A foam wing is hollowed from its flat underside. This part closes the hollows against air and drizzle, and adds next to no weight. In mm: x from the aircraft's centreline, y aft of the leading edge.

- Hollows to cover: x 118–525, y 36–275; x 525–941, y 36–213, where the front edge runs back to y 57 at the outer end; x 885–941, back to y 249. The spar channels (y 36–54 and 172–188) and the room for the wing's plug (y 97–167) run on to the foam's end at the root.
- Foam ends at x 112, against a plastic rib that goes on flush to x 105 and carries a 9 mm washer at x 108.5, y 78; the aileron's gap starts at x 529, y 221.
- Keep clear: boom brackets 36 × 24 and 36 × 22 at x 425, y 45 and 180, which are in place before the film and whose arms hang 7 mm below the wing on necks 6 wide; a cover x 376–414.5, y 103–161; boom leads x 410–432, y 121–143; a servo cover x 586–652, y 87–163.
- The right wing is the mirror image, but has a slot besides for the pitot tube's hoses, x 592–600, y 24–63.
- 800 a year.

The underside is flat, so a flat sheet will do: self-adhesive PET film 0.1 mm thick. It is too thin to leave a noticeable step in the airflow, and it needs no fasteners.

One sheet serves for all the bays. Round them it laps onto sound foam by 2 to 6 mm, and it stops about 3 mm ahead of the aileron's gap and 1 mm clear of its two ends, so that no edge reaches the moving surface. The outline's corners are rounded to 3 mm, because a sharp corner of film is the first to lift.

The openings follow the brackets' necks and the covers with 0.3 to 0.5 mm of clearance, so a cover can come off without peeling the film. The opening for the boom's leads runs into that of the cover beside it.

Four places need more than a plain outline to keep air and drizzle out:

- Root: an edge on the foam, at x 114, would stop 2 mm short of the rib and leave the plug's room and both spar channels open there. So the edge lies at x 107, 5 mm onto the rib, with a notch back to x 114 at y 72–84 for the washer.
- Pitot slot: its first 6 mm lie ahead of the film's front edge at y 30. A tab at x 586–606 reaches forward to y 19 to cover them. The underside curves up by about 2 mm there, and the film bends with it; on the left wing the tab does no harm.
- Boom brackets: openings 37 mm wide would pass the arms, but the necks fill only 6 mm of that. The spar channels would stay open beside the necks, and so would corners of two bays, about 5 × 10 mm each, at the rear bracket. So each opening is 7 mm wide, x 421.5–428.5, with slits from its corners out to x 406.5 and 443.5. The two flaps fold past the arms with their backing paper still on, are tucked in above them with a flat stick, and are then bared and pressed onto the foam. At the rear bracket the outer 5 mm of both slits cross the two bays, with no foam behind them; an offcut of the film, x 436–446, y 165–195, is stuck over them. Four other slit ends run 0.2 mm from the edge of a bay, which is too little foam to hold the film, so they get offcuts too: x 404–414, y 165–195 at the rear bracket, and x 404–414 and 436–446, y 52–62 at the front one.
- Boom leads: they come up through a grommet on the boom that starts at x 418, but the cover beside it ends at x 414.5. Between them 3.5 × 22 mm stays open to the hollow that the leads run in. This sheet can't bridge it, because the leads go in there after the film. To close it, the cover's designer is asked for a tab of the same film, x 408–418, y 121–143, stuck under the cover's edge; it bends past the boom and comes off with the cover.

A laser cuts the film without a die. The same outline serves both wings: for one of them the film is turned over before it is cut, so that its adhesive still faces the foam.

The part in CadQuery (millimetres):

```python
"""Wing panel. Self-adhesive film that closes the bays and spar channels of either wing from below"""

import cadquery as cq

PANEL_T = 0.1
# With a tab over the pitot tube's slot, and a notch for the washer on the rib
WING_PANEL = [(107, 30), (586, 30), (586, 19), (606, 19), (606, 30), (760, 30), (946, 52), (946, 248), (881, 255), (881, 218), (528, 218), (528, 282),
              (107, 282), (107, 84), (114, 84), (114, 72), (107, 72)]
DUCT_HALF = 11
SPARS = [(45, 116, 18, 745), (180, 114, 16, 434)]  # y, z, diameter, outer end
PLUG_Y = 132
HORN_X = 634
SERVO_Y = 125
COVER_X = (-48, 18)
COVER_HALF = 38
BOOM_X = 425
BOOM_SLOT = (14, 44)
BOOM_PLUG_X = 376
PLUG_COVER_X = (0, 38.5)
PLUG_COVER_HALF = 29
SADDLE_RIM = 3
SADDLE_HALF = 18
SADDLE_NECK = 3
SLIT = 0.2  # the width of the laser's cut


def window(x, y, length, width, radius):
    """A rounded rectangle as thick as the panel, centred on x, y."""
    return cq.Workplane("XY").center(x, y).rect(length, width).extrude(PANEL_T).edges("|Z").fillet(radius)


panel = cq.Workplane("XY").polyline(WING_PANEL).close().extrude(PANEL_T).edges("|Z").fillet(3)

for y, _, d, _ in SPARS:  # for the brackets' necks, with slits that free two flaps to pass the arms
    long = d + 2 * SADDLE_RIM + 1
    neck = cq.Workplane("XY").center(BOOM_X, y).rect(2 * SADDLE_NECK + 1, long).extrude(PANEL_T)
    slits = (
        cq.Workplane("XY")
        .center(BOOM_X, y)
        .rarray(1, long - SLIT, 1, 2)
        .rect(2 * SADDLE_HALF + 1, SLIT)
        .extrude(PANEL_T)
    )
    panel = panel.cut(neck).cut(slits)

panel = panel.cut(window(BOOM_PLUG_X + sum(PLUG_COVER_X) / 2, PLUG_Y,
                         PLUG_COVER_X[1] - PLUG_COVER_X[0] + 0.6, 2 * PLUG_COVER_HALF + 0.6, 2))
panel = panel.cut(window(BOOM_X - 4, PLUG_Y, BOOM_SLOT[0] + 8, 2 * DUCT_HALF, 2))  # for the boom's leads
panel = panel.cut(window(HORN_X + sum(COVER_X) / 2, SERVO_Y,
                         COVER_X[1] - COVER_X[0] + 0.6, 2 * COVER_HALF + 0.6, 4))

result = panel
```
